At the rear end of a thin plastic boom we need a part that holds the stabilizer's pivot. x is to the left, y aft, z up from the thrust line, in mm.

The boom ends at y = 1021. There it is 11.5 in half width and 10.5 high above the thrust line, with a 1.2 wall, and widens forward to 14.5 and 14.2 at y = 920. The pivot sits on a metal tongue 12 wide, which runs forward to y = 1001 between z = 1.2 and 6.3. A carbon strut of 4 mm diameter arrives from ahead and ends at (5.9, 998, 4.2). It ties the servos to the pivot.

Keep clear of a pushrod below z = 1.2, and of a rudder boss, 5.4 in diameter, on the centre line near y = 988, with a lever swinging to its right. The servo can push the pivot with 152 N fore and aft, and the strut returns that force. The end of the boom shows. One per aircraft, 200 a year.

The force path is short: 152 N comes in at the tongue and leaves through the strut, so one block should hold both. Its outside follows a tapering boom, and its sockets lie in different directions. Sintered nylon makes that without tools at 200 a year. It is painted where it shows, with the fits masked.

The tongue lies in a 12.2 mm wide slot that is open below and behind. Glue on three sides covers about 490 mm², so 152 N makes 0.3 MPa. The strut goes 18 mm deep into a 4.1 mm hole, where the glue sees 0.7 MPa.

Everything below z = 1.2 is left out for the pushrod. Ahead of y = 999 only the part left of x = 3 remains, so the strut's socket passes beside the rudder boss with 0.3 mm to spare. A cap 2.25 mm thick follows the boom's outline and covers the upper half of its cut edge. Walls round the strut go down to about 0.6 mm, which is the part's thinnest place.

CAD program (CadQuery, mm):

```python
"""Tail block."""

import math
import cadquery as cq

BOND = 0.2  # glue line to the inside of a shell
POD = [  # station, half width, crest, keel, fullness above, fullness below
    (41, 21, 21, 21, 2, 2), (50, 25.3, 25.3, 25.3, 2, 2), (62, 29.7, 29.7, 29.7, 2, 2), (90, 37, 36, 38, 2.1, 2.2),
    (140, 45.5, 43, 48, 2.2, 2.4), (200, 52, 48.5, 56, 2.3, 2.6), (270, 57, 52.5, 63, 2.3, 2.9), (350, 59, 54, 69, 2.3, 3.2),
    (430, 58, 53, 72, 2.3, 3.3), (520, 54, 48, 71, 2.3, 3), (600, 46.5, 41, 64, 2.2, 2.6), (680, 36.5, 32.5, 51, 2.1, 2.3),
    (760, 26.5, 24, 36, 2.1, 2.1), (840, 19, 17.8, 24, 2.3, 2), (920, 14.5, 14.2, 17, 2.5, 2), (1021, 11.5, 10.5, 12, 2.5, 2)]
TAIL_Y = POD[-1][0]
POD_WALL = 1.2
POD_DRAFT = 0.035
INSIDE = POD_WALL + BOND
POST_BOSS = 5.4
PIVOT_Y = 1032
PIVOT_Z = 3
TONGUE_THICK = 12
TONGUE_L = 31
TONGUE_LOW = -1.8
TONGUE_TOP = 3.3
LINK_Z = -4
STRUT_TUBE = (4, 2.5)
STRUT_FRONT = (8.5, 561, LINK_Z)
STRUT_BACK = (5.9, 998, 4.2)
STRUT_GRIP = 18


def steps(start, end, count):
    return [start + (end - start) * k / count for k in range(count + 1)]


def blend(rows, at):
    """The values of a table between its rows, on a smooth curve."""
    k = min(max(sum(row[0] <= at for row in rows) - 1, 0), len(rows) - 2)

    def rate(j, i):
        p, q, r = rows[min(max(j, 1), len(rows) - 2) - 1:][:3]
        before, after = (q[i] - p[i]) / (q[0] - p[0]), (r[i] - q[i]) / (r[0] - q[0])
        return before + (after - before) * (2 * rows[j][0] - p[0] - q[0]) / (r[0] - p[0])

    a, b = rows[k], rows[k + 1]
    h = b[0] - a[0]
    t = (at - a[0]) / h
    return [(1 - t) ** 2 * ((1 + 2 * t) * a[i] + t * h * rate(k, i)) + t * t * ((3 - 2 * t) * b[i] + (t - 1) * h * rate(k + 1, i))
            for i in range(1, len(a))]


def curve(points):
    return cq.Edge.makeSpline(points, parameters=list(range(len(points))))


def block(x0, x1, y0, y1, z0, z1):
    return cq.Workplane("XY").box(x1 - x0, y1 - y0, z1 - z0, centered=False).translate((x0, y0, z0))


def pod_point(y, turn, inset=0.0):
    """A point of the fuselage at station y; turn runs from the crest over the left flank to the keel at 180."""
    row, ahead, behind = (blend(POD, y + step) for step in (0, -1, 1))
    wide, crest, keel = (row[i] - inset * math.hypot(1, (behind[i] - ahead[i]) / 2) for i in range(3))
    s, c = math.sin(math.radians(turn)), math.cos(math.radians(turn))
    high, full = (crest, row[3]) if c > 0 else (keel, row[4])
    reach = (abs(s) ** full + abs(c) ** full) ** (-1 / full)
    x = wide * reach * s
    return cq.Vector(x, y, (high - POD_DRAFT * (full - 2) * abs(x)) * reach * c)


def pod_body(inset, front, back):
    stations = steps(front, back, max(round((back - front) / 18), 3))
    sections = [cq.Wire.assembleEdges([curve([pod_point(y, turn, inset) for turn in steps(-180, 180, 40)])]) for y in stations]
    return cq.Workplane(obj=cq.Solid.makeLoft(sections))


STRUT = cq.Plane(origin=STRUT_BACK, normal=cq.Vector(STRUT_FRONT) - cq.Vector(STRUT_BACK))

slot, front = TONGUE_THICK / 2 + 0.1, STRUT_BACK[1] - STRUT_GRIP
result = (
    pod_body(INSIDE, front, TAIL_Y + 1)
    .union(pod_body(0, TAIL_Y + 0.25, TAIL_Y + 2.5))
    .cut(block(-20, 20, front - 1, PIVOT_Y, -20, PIVOT_Z + TONGUE_LOW))  # the pushrod passes below
    .cut(block(-20, POST_BOSS / 2 + 0.3, front - 1, TAIL_Y - 22, 0, 20))  # the strut's socket reaches forward beside the rudder post
    .cut(block(-slot, slot, PIVOT_Y - TONGUE_L - 0.1, PIVOT_Y, 0, PIVOT_Z + TONGUE_TOP + 0.1))
    .cut(cq.Workplane(STRUT).circle(STRUT_TUBE[0] / 2 + 0.05).extrude(STRUT_GRIP + 1))
)
```
